Chair legs and trolley wheels scrape the rear half of a serving robot's side panels, between 50 and 80 mm above the floor. A guard should take the scrapes. Plan positions are from the robot's middle, x to the right, y to the back.

- The panel's face is upright. From y = 0 it follows an arc of R675 about x = −417, y = 0. From y = 127 it follows a corner of R150 about x = y = 98.65.
- In front, the bumper's 1.8 mm thick wing ends at y = −1 mm; its mid-height is 66 mm.
- At the back the panel ends at a seam on the corner, 32° from the y direction. Leave about 1 mm there, so that the panel comes off alone.
- Screw wells in the panel start 92 mm above the floor and must stay free.
- The left panel mirrors the right one.
- The panels are of ABS. The guard is glued on, so they need no holes for it.
- Floor cleaner and damp.
- 4,800 a year.

A flat strip bent round the R150 corner would pull at its ends. I mould the guard in rubber to the panel's own curve, so it lies there without strain. Chloroprene stands up to scraping and to floor cleaner. Its back is roughened and wiped free of mould release, then glued over its whole area with an adhesive that suits both chloroprene and ABS and withstands damp and floor cleaner.

It is 1.8 mm thick, level with the bumper's wing, so nothing catches on the step between them. It is 42 mm high, from 45 to 87 mm above the floor. That covers the scraped zone with 5 mm to spare below and 7 mm above, and leaves 5 mm under the screw wells.

The section is a plain rectangle centred on 66 mm, with no top or bottom. Turned upside down, the right guard therefore becomes the left one, and a single mould makes both.

The front end stops at y = 1 mm, for a 2 mm joint with the wing. The rear end stops 1 mm before the middle of the seam.

The model, in FreeCAD:

```python
"""Side trim."""

import math

import FreeCAD as App
import Part
from FreeCAD import Vector

HALF, SIDE_R, CORNER_R = 258, 675, 150
SEAM_ANGLE = 32  # of the panels' seams, at the corner's centre
TRIM_Z, TRIM_H, TRIM_T, TRIM_GAP = 45, 42, 1.8, 2
CORNER_AT = (math.sqrt(2 * (SIDE_R - CORNER_R) ** 2 - (SIDE_R - HALF) ** 2) - (SIDE_R - HALF)) / 2


def outline(inset=0.0, z=0.0):
    """The base's plan, from the middle of the right side to the rear seam: the side's arc and the corner's."""
    side_r, corner_r, gap = SIDE_R - inset, CORNER_R - inset, TRIM_GAP / 2
    angle = math.atan2(CORNER_AT, CORNER_AT + SIDE_R - HALF)
    seam = math.radians(90 - SEAM_ANGLE) - math.asin(gap / corner_r)
    side = Part.Circle(Vector(HALF - SIDE_R, 0, z), Vector(0, 0, 1), side_r)
    corner = Part.Circle(Vector(CORNER_AT, CORNER_AT, z), Vector(0, 0, 1), corner_r)
    return (
        Part.ArcOfCircle(side, math.asin(gap / side_r), angle),
        Part.ArcOfCircle(corner, angle, seam),
    )


outer_side, outer_corner = outline(-TRIM_T, TRIM_Z)
inner_side, inner_corner = outline(0, TRIM_Z)

profile = Part.Wire([
    outer_side.toShape(),
    outer_corner.toShape(),
    Part.LineSegment(outer_corner.EndPoint, inner_corner.EndPoint).toShape(),
    inner_corner.toShape(),
    inner_side.toShape(),
    Part.LineSegment(inner_side.StartPoint, outer_side.StartPoint).toShape(),
])
trim = Part.Face(profile).extrude(Vector(0, 0, TRIM_H))

result = trim
Part.show(result)
```
